Underside of a 111 g toy quadcopter with four diagonal arms; it carries everything else. Datum: floor under the centre, x across, y aft, mm.
- Upper shell: meets it at z 48; screws at (±31.5, 0), and at 88.5 and 132.8 along each arm.
- Rotors: 168 square. Drive carriers sit at z 45.8, located 6 outboard and 16.5 inboard of each axis; feet at z 45, screws 4.2 inboard, ±7 across.
- Battery bay: z 40.5, screws (±24.5, 10), (±22, -26.6), located at (±24.5, -10).
- Belly hatch: 27.4 wide, y -34.8 to 32.2; hinge axis y 29, z 28.85.
- Skids: z 35.5, 2.9 pegs at (±31.5, ±34), screws (±26, ±34).
- Lamp lenses: 8.4 wide, 54.5 to 84 along each arm.
- Wires run along the arms.
- Camera socket, laid in from above: (-27.5, 18), z 34.6. Switch knob: tail, z 46.9.
- Lowest possible mass; mould without slides; 100,000 a year.

Mass decides the wall. I mould the shell in PP at 0.8 mm; ABS at 0.9 mm would weigh about 1.3 times as much.

With no slides, every feature has to draw straight up or down. The mould parts at the rim, the hatch and lens windows are plain openings, and the screws' counterbores are cored from below. At the waist the counterbores run up inside tall tubes to z 54, so a short screw still reaches the upper shell.

A belly box drops to z 26.5 to make room for the battery. Posts rise from the skin to z 40.5 for the bay, and 1.6 mm pegs locate the carriers. The skids' pegs enter sockets 3.1 mm wide and 5.3 mm deep, beside separate screw bosses.

So thin a rim can spring sideways, so three tabs on each flank of an arm stand 1.3 mm above the seam, inside the upper shell, each on a gusset. Pairs of pins with a 1.3 mm gap grip the wires along each arm.

The part in build123d (millimetres):

```python
"""Lower shell."""

import functools
import math
from bisect import bisect
from build123d import *

SPAN = 168
ARM = SPAN / math.sqrt(2)
ARMS = {"rear left": 45, "rear right": 135, "front right": 225, "front left": 315}
SEAM = 48
SKIN = 0.8
OUTLINE = [(27.5, 27.5), (42, 18), (53.5, 14.5), (67, 12), (87, 10), (96, 10), (107, 11.5), (ARM, 12.6), (2 * ARM - 107, 11.5)]
CREST = [(-20, 71.5), (0, 72.5), (20, 71.5), (39, 68.5), (55, 65.5), (68, 63), (88, 59.6), (98, 58.2), (110, 57.2), (135, 57)]
KEEL = [(-20, 33.8), (0, 33), (20, 33.8), (39, 35.8), (55, 38.8), (68, 41), (88, 42.6), (98, 42.6), (110, 41.8), (135, 41.5)]
FULLNESS = {1: 2.0, -1: 2.5}
STATIONS = (27.5, 30, 33, 37, 42, 48, 55, 63, 71, 79, 87, 94, 101, 107, 113, ARM)
BELLY_Z, BELLY_FOOT, BELLY_HEAD, BELLY_R, BELLY_EDGE, BELLY_BLEND = 26.5, (38, 75.6), (46, 76.8), 4, 2, 5
FLOOR_Z = BELLY_Z + SKIN
PILOT, CLEAR, BOSS_D, HEAD_ROOM = 1.35, 2, 3.8, 3.5
WAIST_SCREW_X, WAIST_JOINT_Z = 31.5, 55
ARM_SCREW, ARM_SCREW_Z = 88.5, 44.2
TABS = [(33, 3.2), (60, 2.8), (78, 2.8)]  # locating tabs: place along the arm, depth of the gusset under it
RIB_AT, RIB_Z = 51.5, 45.5
FORKS = [(RIB_AT, 0), (84.5, 6.4), (93.5, 6.4)]  # pairs of pins that grip the wires and lead them past the arm's screw: along the arm, across it
FORK_PIN, FORK_GAP, FORK_TOP = 1.1, 1.3, SEAM + 2.5
LUG_U = 14
LUG_D = 4.8
LUG_SCREW_Z = 46.8
POD_SCREWS = [(-4.2, 7), (-4.2, -7)]
FOOT_TOP = 45
CUP_R = 11.7
HOUSING_R, HOUSING_TAIL = (7.3, 6.6), (-15, -12.5)  # at the top and at the mouth
SPIGOT_D = 3.4
MODULE = 0.3
PINION_TEETH = 9
GEAR_TEETH = 56
CENTRES = MODULE * (PINION_TEETH + GEAR_TEETH) / 2
CARRIER_Z = FOOT_TOP + SKIN
CARRIER_T = 1
SLEEVE_D = 8.6
CARRIER_PEGS = (6, -16.5)
CARRIER_PEG_D = 1.6
LENS_FROM = 54.5
LENS_TO = 84
LENS_W = 8.4
LENS_SEAT = 45.2
SKID_TOP = 35.5
LEG_X = 31.5
LEG_Y = 34
SKID_W = 6.2
SKID_SCREW_X = 26
SKID_PEG_D = 3
SKID_PEG_L = 5
BAY_Z = 40.5
BAY_POST = (24.5, 10)
BAY_FRONT_POST = (22, -26.6)
BAY_SCREWS = [(side * x, y) for x, y in (BAY_POST, BAY_FRONT_POST) for side in (1, -1)]
BAY_PEGS = [(side * BAY_POST[0], -BAY_POST[1]) for side in (1, -1)]
OPENING_X, OPENING_FROM, OPENING_TO = 13.7, -34.8, 32.2
HINGE_Y = 29
HINGE_D = 3
HINGE_X = 16.4
HINGE_PLAY = 0.1
HINGE_Z = FLOOR_Z + HINGE_D / 2 + 0.05
SWITCH_Y = 35.2
SWITCH_Z = 46.9
SWITCH_TRAVEL = 2
KNOB = 1.5
CAMERA_LINK = (5.5, 3.2, 5.8, 3, 5.5, 1.25)  # 3 pins, on a lead
CAMERA_SOCKET_AT = (-27.5, 18)
CAMERA_SOCKET_RIM = 0.6  # its body is so much wider than the plug, and rests on a ledge in the underside
CAMERA_SOCKET_Z = BAY_Z - 0.1 - CAMERA_LINK[2]


def lean(degrees, height):
    return abs(height) * math.tan(math.radians(degrees))


def post(spots, d, root, tip, draft=0.8, mode=Mode.ADD):
    """Round posts, or holes, that are d across at the tip and widen toward the root."""
    wide = d / 2 + lean(draft, tip - root)
    with Locations(*[(x, y, (root + tip) / 2) for x, y in spots]):
        if draft:
            Cone(*((wide, d / 2) if tip > root else (d / 2, wide)), abs(tip - root), mode=mode)
        else:
            Cylinder(d / 2, abs(tip - root), mode=mode)


def bore(spots, d, mouth, end, lead=0.0):
    """Straight holes, with a lead-in at the mouth."""
    post(spots, d, mouth, end, 0, Mode.SUBTRACT)
    if lead:
        post(spots, d - 0.2, mouth, mouth + math.copysign(lead + 0.1, end - mouth), 45, Mode.SUBTRACT)


def peg(spots, d, root, tip, lead=0.3):
    """Straight pegs with a chamfered tip."""
    shoulder = tip - math.copysign(lead, tip - root)
    post(spots, d, root, shoulder, 0)
    post(spots, d - 2 * lead, shoulder, tip, 45)


def outline(at, size, z, r=0.0, turn=0.0):
    """A rectangle at height z, with round corners, or round ends if r is half its width."""
    with BuildSketch(Plane.XY.offset(z)) as sketch:
        with Locations(at):
            if r > min(size) / 2 - 0.001:
                SlotOverall(max(size), min(size), rotation=turn + 90 * (size[1] > size[0]))
            elif r > 0:
                RectangleRounded(*size, r, rotation=turn)
            else:
                Rectangle(*size, rotation=turn)
    return sketch.sketch


def block(at, size, root, tip, draft=0.8, r=0.0, turn=0.0, mode=Mode.ADD):
    """A rib, pad or pocket that has this size at the tip and widens toward the root."""
    more = lean(draft, tip - root)
    foot = outline(at, (size[0] + 2 * more, size[1] + 2 * more), root, r and r + more, turn)
    upright = extrude(foot, abs(tip - root), taper=draft, mode=Mode.PRIVATE)
    add(upright if tip > root else upright.mirror(Plane.XY.offset(root)), mode=mode)


def on_diagonal(shape, way=1):
    """From an arm's own frame onto the rear left diagonal, or back."""
    return shape.rotate(Axis.Z, way * ARMS["rear left"])


def at_pod(spots):
    return [(ARM + u, v) for u, v in spots]


def mirrored(x, y):
    return [(x, y), (-x, y)]


def four(x, y):
    return mirrored(x, y) + mirrored(x, -y)


def curve(table, x):
    """The value at x of a smooth curve through the table's rows."""
    k = min(max(bisect([row[0] for row in table], x) - 1, 0), len(table) - 2)
    (x0, y0), (x1, y1) = table[k], table[k + 1]
    before, after = table[max(k - 1, 0)], table[min(k + 2, len(table) - 1)]
    m0, m1, h = (y1 - before[1]) / (x1 - before[0]), (after[1] - y0) / (after[0] - x0), x1 - x0
    t = (x - x0) / h
    return (1 + 2 * t) * (1 - t) ** 2 * y0 + t * (1 - t) ** 2 * h * m0 + t * t * (3 - 2 * t) * y1 + t * t * (t - 1) * h * m1


def flare(radius):
    """The rim runs on hyperbolas: their constant, length along the arm times half width, at that radius."""
    table = [(math.hypot(a, w), a * w) for a, w in OUTLINE]
    return curve([(0, table[0][1]), (table[0][0] / 2, table[0][1]), *table], radius)


def half_width(a):
    """The arm's half width at the seam, a from the centre."""
    w = 12
    for _ in range(30):
        w = flare(math.hypot(a, w)) / a
    return w


def skin_level(p, side):
    """1 on the skin, less inside it; p lies in an arm's frame. Side 1 is the back, -1 the underside."""
    radius, n = math.hypot(p.X, p.Y), FULLNESS[side]
    return abs(p.X * p.Y / flare(radius)) ** n + abs((p.Z - SEAM) / (curve(CREST if side > 0 else KEEL, radius) - SEAM)) ** n


def skin_z(a, b, side):
    """The skin's height over a point of an arm's frame."""
    left = max(1 - skin_level(Vector(a, b, SEAM), side), 0)
    return SEAM + (curve(CREST if side > 0 else KEEL, math.hypot(a, b)) - SEAM) * left ** (1 / FULLNESS[side])


def skin_section(a, side, inset):
    """A quarter section from the arm's crest to its rim at a; the sections fan out from the waist until they lie square to the arm."""
    w = half_width(a)
    crest, rim = Vector(a - w * w / a * (ARM - a) / (ARM - STATIONS[0]), 0), Vector(a, w)
    plan = [crest + (rim - crest) * math.sin(k * math.pi / 400) for k in range(200)]
    fine = [Vector(p.X, p.Y, skin_z(p.X, p.Y, side)) for p in plan] + [Vector(a, w, SEAM)]
    run = [0]
    for p, q in zip(fine, fine[1:]):
        run.append(run[-1] + (q - p).length)
    points, steps = [], (Vector(0.01 * (a < ARM), 0, 0), Vector(0, 0.01, 0), Vector(0, 0, 0.01))
    for s in (run[-1] * k / 8 for k in range(9)):
        i = min(bisect(run, s) - 1, len(plan) - 1)
        p = fine[i] + (fine[i + 1] - fine[i]) * ((s - run[i]) / (run[i + 1] - run[i]))
        points.append(p - Vector(*(skin_level(p + d, side) - skin_level(p - d, side) for d in steps)).normalized() * inset)
    down = (rim - crest).normalized() * lean(2, 1) - Vector(0, 0, side)
    ways = [(fine[1] - fine[0]).normalized() * (points[1] - points[0]).length, down * (points[-1] - points[-2]).length]
    return Edge.make_spline(points, ways, parameters=list(range(9)), scale=False)


@functools.cache
def skin(side, inset):
    """One arm's quarter of the body, above or below the seam: half of it is lofted, mirrored and closed by a turned end."""
    half = Shell.make_loft([Wire([skin_section(a, side, inset)]) for a in STATIONS]).face()
    waist, last = (half.edges().sort_by(lambda edge: (edge @ 0.5).X)[k] for k in (0, -1))
    crest, rim = sorted((waist @ 0, waist @ 1), key=lambda p: p.X)
    cut = Face(Wire([waist, Edge.make_line(rim, (0, 0, SEAM)), Edge.make_line((0, 0, SEAM), crest)]))
    dome = Shell([half, half.mirror(Plane.XZ), Face.revolve(last, -180, Axis((ARM, 0, 0), (0, 0, 1))), cut, cut.mirror(Plane.XZ)])
    base = Face(Wire([edge for edge in dome.edges() if abs((edge @ 0.5).Z - SEAM) < 0.01]))
    return on_diagonal(Solid(Shell([*dome.faces(), base])).fix())


def whole(quarter):
    """A quarter of a shell with its three mirror images."""
    return [quarter, quarter.mirror(Plane.YZ), quarter.mirror(Plane.XZ), quarter.mirror(Plane.YZ).mirror(Plane.XZ)]


@functools.cache
def lower_body(inset):
    """A quarter of the underside, with the belly and the flat seat for a foot, less a wall of that thickness."""
    with BuildPart() as belly:
        for k, plane, mode in ((0, Plane.XZ, Mode.ADD), (1, Plane.YZ, Mode.INTERSECT)):
            foot, head = BELLY_FOOT[k] / 2 - inset, BELLY_HEAD[k] / 2 - inset
            with BuildSketch(plane):
                Polygon((-foot, BELLY_Z + inset), (foot, BELLY_Z + inset), (head, SEAM - 0.5), (-head, SEAM - 0.5), align=None)
            extrude(amount=ARM, both=True, mode=mode)
        fillet(belly.edges().group_by(Axis.Z)[1], BELLY_R - inset)
        fillet(belly.edges().group_by(Axis.Z)[0], BELLY_EDGE - inset)
        Box(ARM, ARM, ARM, align=Align.MIN, mode=Mode.INTERSECT)
    with BuildPart() as seat:
        r = HOUSING_R[0] + 0.25 + inset
        post([(ARM, 0)], 2 * (CUP_R + 1.5 + inset), FOOT_TOP - 6, FOOT_TOP + inset, 2)
        block((ARM + HOUSING_TAIL[0] / 2, 0), (2 * r - HOUSING_TAIL[0], 2 * r), FOOT_TOP - 6, FOOT_TOP + inset, 2, r)
    with BuildPart() as body:
        add(skin(-1, inset))
        add(on_diagonal(seat.part), mode=Mode.SUBTRACT)
        add(belly.part)
        joint = [e for e in body.edges(Select.LAST) if e.geom_type == GeomType.BSPLINE and 0.5 < (e @ 0.5).X < BELLY_HEAD[0] / 2 and (e @ 0.5).Y > 0.5 and BELLY_Z + 5 < (e @ 0.5).Z < SEAM - 1 and abs((e % 0.5).Z) < 0.8]
        fillet(joint, BELLY_BLEND + inset)
    return body.part


def lens_window(more, root, tip, draft=1.0):
    block(((LENS_FROM + LENS_TO) / 2, 0), (LENS_TO - LENS_FROM + 2 * more, LENS_W + 2 * more), root, tip, draft, LENS_W / 2 + more)


def lens_scallop():
    """Between their ends, the lens and its well are cut down to just above the arm's floor."""
    fore, aft = LENS_FROM + LENS_W / 2 + 1, LENS_TO - LENS_W / 2 - 1
    with BuildPart() as scallop:
        with BuildSketch(Plane.XZ):
            Polygon(*[(a, skin_z(a, LENS_W / 2 + 1.5, -1) + SKIN + 0.6) for a in (fore + 1, aft - 0.5)], (aft, SEAM), (fore, SEAM), align=None)
        extrude(amount=LENS_W / 2 + 1.5, both=True)
    return scallop.part


@functools.cache
def lower_openings():
    """What is cored into a quarter of the lower shell from outside: the lens's window, the screws' counterbores and the skid's sockets."""
    with BuildPart() as arm:
        lens_window(0.15, KEEL[1][1] + 4, LENS_SEAT)
        post([(ARM_SCREW, 0)], HEAD_ROOM, KEEL[1][1] + 4, ARM_SCREW_Z, 1)
        post(at_pod([(LUG_U, 0)]), HEAD_ROOM - 0.1, FOOT_TOP - 1, LUG_SCREW_Z, 1)
    with BuildPart() as openings:
        add(on_diagonal(arm.part))
        post([(WAIST_SCREW_X, 0)], HEAD_ROOM, BELLY_Z + 6, WAIST_JOINT_Z - 1)
        post([(LEG_X, LEG_Y)], SKID_PEG_D + 0.1, SKID_TOP - 1, SKID_TOP + SKID_PEG_L + 0.3, 0)
        post([(SKID_SCREW_X, LEG_Y)], PILOT, SKID_TOP - 1, SKID_TOP + SKID_PEG_L + 0.3, 0)
    return openings.part


def switch_notch():
    block((0, SWITCH_Y + 3.5), (KNOB + SWITCH_TRAVEL + 1, 4), SEAM + 1, SWITCH_Z - KNOB / 2 - 0.3, 3)


def camera_pocket(more, root, tip):
    """The room for the camera's socket, beside the belly, or more than it."""
    block(CAMERA_SOCKET_AT, [size + 2 * (CAMERA_SOCKET_RIM + 0.1 + more) for size in CAMERA_LINK[:2]], root, tip, r=max(more, 0), turn=90)


under = KEEL[0][1] - 2
with BuildPart() as arm:
    lens_window(1.05, under, LENS_SEAT)
    add(lens_scallop(), mode=Mode.SUBTRACT)
    post([(ARM_SCREW, 0)], HEAD_ROOM + 2 * SKIN, under, LENS_SEAT, 1)
    block((ARM_SCREW - 3, 0), (2, 2), under, LENS_SEAT)
    block((RIB_AT, 0), (0.8, 2 * half_width(RIB_AT)), under, RIB_Z)
    post([(a, b + side * (FORK_GAP + FORK_PIN) / 2) for a, b in FORKS for side in (1, -1)], FORK_PIN, under, FORK_TOP, 0.6)
    for a, depth in TABS:
        rim, ahead = Vector(a, half_width(a)), Vector(a + 0.1, half_width(a + 0.1))
        inward = (ahead - rim).normalized().rotate(Axis.Z, -90)
        gusset, tab, turn = rim + inward * depth / 2, rim + inward * (SKIN + 0.95), math.degrees(math.atan2(inward.Y, inward.X))
        for side in (1, -1):
            block((gusset.X, side * gusset.Y), (depth, 0.8), BELLY_Z, SEAM - 0.2, turn=side * turn)
            block((tab.X, side * tab.Y), (1.2, 0.7), SEAM - 0.2, SEAM + 1.3, 0, turn=side * turn)
with BuildPart() as inside:
    add(on_diagonal(arm.part))
    post([(WAIST_SCREW_X, 0)], HEAD_ROOM + 2 * SKIN, under, WAIST_JOINT_Z + 0.8)
    post([(LEG_X, LEG_Y)], SKID_PEG_D + 2 * SKIN, under, SKID_TOP + SKID_PEG_L + 0.3)
    post([(SKID_SCREW_X, LEG_Y)], BOSS_D - 0.4, under, SKID_TOP + SKID_PEG_L + 0.3)
    post([BAY_POST], BOSS_D - 0.2, under, BAY_Z)
    add(lower_body(SKIN / 2) + Solid.make_box(ARM, ARM, 10, Plane((0, 0, SEAM - 0.1))), mode=Mode.INTERSECT)
with BuildPart() as front_post:
    post([BAY_FRONT_POST], BOSS_D - 0.2, under, BAY_Z)
    add(lower_body(SKIN / 2).mirror(Plane.XZ), mode=Mode.INTERSECT)
with BuildPart() as lug:
    post(at_pod([(LUG_U, 0)]), LUG_D - 0.1, SEAM, FOOT_TOP + 0.1, 1)
with BuildPart() as pegs:
    peg(at_pod([(u, 0) for u in CARRIER_PEGS]), CARRIER_PEG_D, CARRIER_Z, CARRIER_Z + CARRIER_T + 0.8)
with BuildPart() as holes:
    post([(ARM_SCREW, 0), *at_pod([(LUG_U, 0)])], CLEAR, ARM_SCREW_Z, SEAM + 1, 0)
    post(at_pod(POD_SCREWS), SPIGOT_D + 0.2, FOOT_TOP - 1, CARRIER_Z + 1, 0)
    block((ARM - CENTRES / 2, 0), (CENTRES + SLEEVE_D + 0.8, SLEEVE_D + 0.8), FOOT_TOP - 1, CARRIER_Z + 1, 0, SLEEVE_D / 2 + 0.4)
with BuildPart() as quarter:
    add(lower_body(0))
    add(on_diagonal(lug.part))
    block(((LEG_X + SKID_SCREW_X) / 2, LEG_Y), (LEG_X - SKID_SCREW_X + SKID_W - 0.4, SKID_W - 0.4), SKID_TOP + 4, SKID_TOP, 5, SKID_W / 2 - 0.2)
    add(lower_body(SKIN), mode=Mode.SUBTRACT)
    add([inside.part, on_diagonal(pegs.part)])
    add([lower_openings(), on_diagonal(holes.part)], mode=Mode.SUBTRACT)
    bore([(WAIST_SCREW_X, 0)], CLEAR, WAIST_JOINT_Z - 1, WAIST_JOINT_Z)
    post([(WAIST_SCREW_X, 0)], BOSS_D, WAIST_JOINT_Z + 1, WAIST_JOINT_Z, 8, Mode.SUBTRACT)
with BuildPart() as cradles:
    peg(BAY_PEGS, CARRIER_PEG_D, BAY_Z, BAY_Z + 2)
    for x, y in four(HINGE_X - 1, HINGE_D / 2 + HINGE_PLAY + 0.5):
        block((x, HINGE_Y + y), (2.2, 1), FLOOR_Z, HINGE_Z + 1, 0)
    for end in (CAMERA_SOCKET_Z - SKIN, BAY_Z - 1.5):
        camera_pocket(SKIN + 0.1, CAMERA_SOCKET_Z + 1, end)
with BuildPart() as hatch:
    block((0, (OPENING_FROM + OPENING_TO) / 2), (2 * OPENING_X, OPENING_TO - OPENING_FROM), BELLY_Z - 1, FLOOR_Z + 1, 0, 1)
    post(BAY_SCREWS, PILOT, BAY_Z, BAY_Z - 4.7, 0)
    switch_notch()
    camera_pocket(0, BAY_Z, CAMERA_SOCKET_Z)
    block(CAMERA_SOCKET_AT, [size + 0.5 for size in CAMERA_LINK[:2]], CAMERA_SOCKET_Z - 2, CAMERA_SOCKET_Z, 3, turn=90)
with BuildPart() as shell:
    add([*whole(quarter.part), cradles.part, front_post.part, front_post.part.mirror(Plane.YZ)])
    add(hatch.part, mode=Mode.SUBTRACT)

result = shell.part
```
